A chamber on a tilt axis is locked upright by a screw driven from its fixed housing into a bush on the moving frame. Design the screw.

Stations run outward from the frame. The bush has a 17.5 mm hole from station 14 down to its floor at −3. The housing has a 17.5 mm bore from 35 to 123 and an M20 thread, 2.5 mm pitch, from 123 to 183. Beyond that a keeper gives a recess 21 mm in diameter up to station 198, closed but for a 12 mm opening for a screwdriver.

Retracted, the screw must clear the frame completely and stay captive. Driven in, it must reach the bush's floor, where a proximity switch looks for it; another switch in the keeper, at station 191, must see it when retracted. Side load at the bush is 1.6 kN. Twelve a year, indoors, worked by hand.

The ends of travel set the length. Retracted, the outer end rests against the keeper at station 198; driven in, the tip is at −3. With a length of 161 mm the retracted tip is at 37, just inside the housing, and the travel is 40 mm, or 16 turns.

Most of the screw is a plain 17.3 mm shank that slides in the 17.5 mm bore, so the bore's end at station 35 supports it, not the thread. The load acts in the middle of the bush, 29.5 mm further on: 47 N m on 508 mm³ gives 93 MPa, comfortable for C45.

The M20 thread is only the last 30 mm. Driven in, all of it engages; retracted, 15 mm still does. A 16 mm relief, 6 mm long, lets the threading tool run out.

The tip has a 2 mm chamfer to find the bush, and the outer end a slot 3 mm wide and 4 deep. It is turned from bar and nickel-plated.

The model, in FreeCAD:

```python
"""Stow screw. Here z runs outward from the screw's own tip, which is at the brief's station 37 when retracted and −3 when driven in."""

import FreeCAD as App
import Part
from FreeCAD import Vector

CORE = {3: 2.5, 4: 3.3, 5: 4.2, 6: 5, 8: 6.8, 10: 8.5, 12: 10.2, 16: 14, 20: 17.5, 25: 23.5}

STOW_L, STOW_THREAD, STOW_SLOT = 161, 30, (3, 4)
STOW_SCREW = [(0, 0), (CORE[20] - 0.2, 0, 2), (CORE[20] - 0.2, STOW_L - STOW_THREAD - 6), (16, STOW_L - STOW_THREAD - 6), (16, STOW_L - STOW_THREAD), (20, STOW_L - STOW_THREAD), (20, STOW_L, 1.5), (0, STOW_L)]


def corners(profile):
    """A turned section (diameter, station, chamfer) as points on the XZ plane, with its chamfers cut."""
    points, out = [Vector(p[0] / 2, 0, p[1]) for p in profile], []
    for k, (p, row) in enumerate(zip(points, profile)):
        out += [p + (points[(k + step) % len(points)] - p).normalize() * row[2] for step in (-1, 1)] if len(row) > 2 else [p]
    return out


def section(profile):
    points = corners(profile)
    return Part.Face(Part.makePolygon(points + [points[0]]))


screw = section(STOW_SCREW).revolve(Vector(0, 0, 0), Vector(0, 0, 1), 360)
slot = Part.makeBox(24, STOW_SLOT[0], STOW_SLOT[1], Vector(-12, -STOW_SLOT[0] / 2, STOW_L - STOW_SLOT[1]))

result = screw.cut(slot)
Part.show(result)
```
